- Holds the front ball bearing of a small motor in its housing against 50 N of axial thrust from the gear and 30 N from the wave washer that preloads the motor's bearings. Both push the same way, 80 N together.
- Bearing 12 x 21 x 5 mm. Its face is flush with the housing wall round it, which is the datum. The inner ring, 14.9 across, turns at up to 4,860 rpm with a 14 mm spacer in front of it.
- The wall has three M3 threads, 6.5 deep, on a 32 mm circle.
- The gear's turning hub, 20.9 across, begins 2 mm in front of the wall. From 7 mm on it is 39 across.
- Greased, closed space. Ten a year.

Only 2 mm lie between the bearing and the turning hub, which rules out a threaded ring or a flanged cap. A flat washer of 1.5 mm leaves 0.5 mm of air. It is laser-cut from 304 sheet and tumbled, and needs no coat inside the gear's space.

The bore is 19 mm. It laps the 21 mm outer ring by 1 mm all round and stays 2.5 mm clear of the turning spacer. The outside is 40 mm, enough to surround the three 3.4 mm screw holes.

The 80 N bend it little. Only the three screws hold it, 28 mm apart, so each span between two of them bears 27 N. Taken as a straight beam 10.5 mm wide with the load in its middle, that is (27 x 28 / 4) / (10.5 x 1.5² / 6) = 48 MPa, under a quarter of the 205 MPa at which 304 yields. The M3 heads end 4.5 mm from the wall, short of the wider part of the hub.

The model, in CadQuery:

```python
"""Bearing retainer."""

import math
import cadquery as cq

CLEAR = {2: 2.4, 3: 3.4, 4: 4.5, 5: 5.5, 6: 6.6, 8: 9}


def circle_of(radius, count, start=0):
    return [(radius * math.cos(a), radius * math.sin(a)) for a in (math.radians(start + 360 * k / count) for k in range(count))]


RETAINER_SCREWS = circle_of(16, 3, 30)
RETAINER = (40, 19, 1.5)


def disc_with_holes(outside, bore, thickness, *patterns):
    disc = cq.Workplane("XY").circle(outside / 2).circle(bore / 2).extrude(thickness)
    for points, d in patterns:
        disc = disc.cut(cq.Workplane("XY").pushPoints(points).circle(d / 2).extrude(thickness))
    return disc


result = disc_with_holes(*RETAINER, (RETAINER_SCREWS, CLEAR[3]))
```
